- A small lid over the main switch of a driverless carrier, opened by hand a few times a week, without tools.
- Opening in the body's outer skin: 58 wide, 80 high, corner radius 4, skin 3 mm thick. The lid lies flush with it.
- Behind the skin is a box with a mouth of 52 × 74, corner radius 3, its front face level with the skin's back.
- The box holds two 6 × 3 magnets, 20.5 mm either side of the middle, their faces 5 mm behind the skin's outside.
- The lid must not rattle or fall off over floor joints.
- It is painted in the body's colour. 300 a year.

At 300 a year a lid this small isn't worth a mould, yet it wants a rim and magnet seats on its back. Printing in PA12 powder makes all of that in one piece, and it takes the body's paint.

The face is 56 × 78 mm and 3 mm thick: flush with the skin, with an even 1 mm gap, and resting on the box's front all round. A rim 1.7 mm deep enters the box's mouth with 0.3 mm of play at each side and centres the lid, so the gap stays even without hinges.

Two magnets sit in 6.2 mm pockets opposite those in the box. The pockets open at the back, so the magnets stand face to face, and 1.7 mm of nylon remains in front of them. They are glued in, with unlike poles facing those in the box; loose, they would stay behind on the box at the first pull. The seats are as deep as the rim, 1.7 mm, which leaves 0.3 mm between the magnets when the lid's face rests on the box's front. At 2 mm they would touch at just that moment, with nothing left for glue or for the few tenths by which a print is off: the lid could then stand proud on its two seats and rock. Near the top, a 28 × 4 slot gives a fingernail or a key something to pull.

CAD program (CadQuery, mm):

```python
"""Hatch."""

import cadquery as cq

GAP = 1
SHELL_T = 3
HATCH = (58, 80)
HATCH_SLOT = (28, 4)
HATCH_SLOT_UP = 28
HATCH_RIM = 1.7  # ends 0.3 short of the box's magnets, so that the face comes to rest first
MAGNET = (6, 3)
MAGNETS = [(-20.5, 0), (20.5, 0)]


def rounded_plate(width, height, radius, z, depth):
    """A plate with round corners, down from the height z."""
    return (
        cq.Workplane("XY", origin=(0, 0, z))
        .rect(width, height)
        .extrude(-depth)
        .edges("|Z")
        .fillet(radius)
    )


def bores(part, points, d, z, depth):
    """Holes down from the height z in the part."""
    return part.cut(
        cq.Workplane("XY", origin=(0, 0, z)).pushPoints(points).circle(d / 2).extrude(-depth)
    )


slot = cq.Workplane("XY").center(0, HATCH_SLOT_UP).slot2D(*HATCH_SLOT).extrude(-SHELL_T)
plate = rounded_plate(HATCH[0] - 2 * GAP, HATCH[1] - 2 * GAP, 3, 0, SHELL_T).cut(slot)

# a rim that centres it in the box, and seats for two magnets
rim = rounded_plate(HATCH[0] - 6.6, HATCH[1] - 6.6, 3, -SHELL_T, HATCH_RIM).cut(
    rounded_plate(HATCH[0] - 10, HATCH[1] - 10, 1.3, -SHELL_T, HATCH_RIM)
)
seats = (
    cq.Workplane("XY", origin=(0, 0, -SHELL_T))
    .pushPoints(MAGNETS)
    .circle(4.8)
    .extrude(-HATCH_RIM)
)

result = bores(
    plate.union(rim.union(seats)),
    MAGNETS,
    MAGNET[0] + 0.2,
    MAGNET[1] - SHELL_T - HATCH_RIM,
    MAGNET[1],
)
```
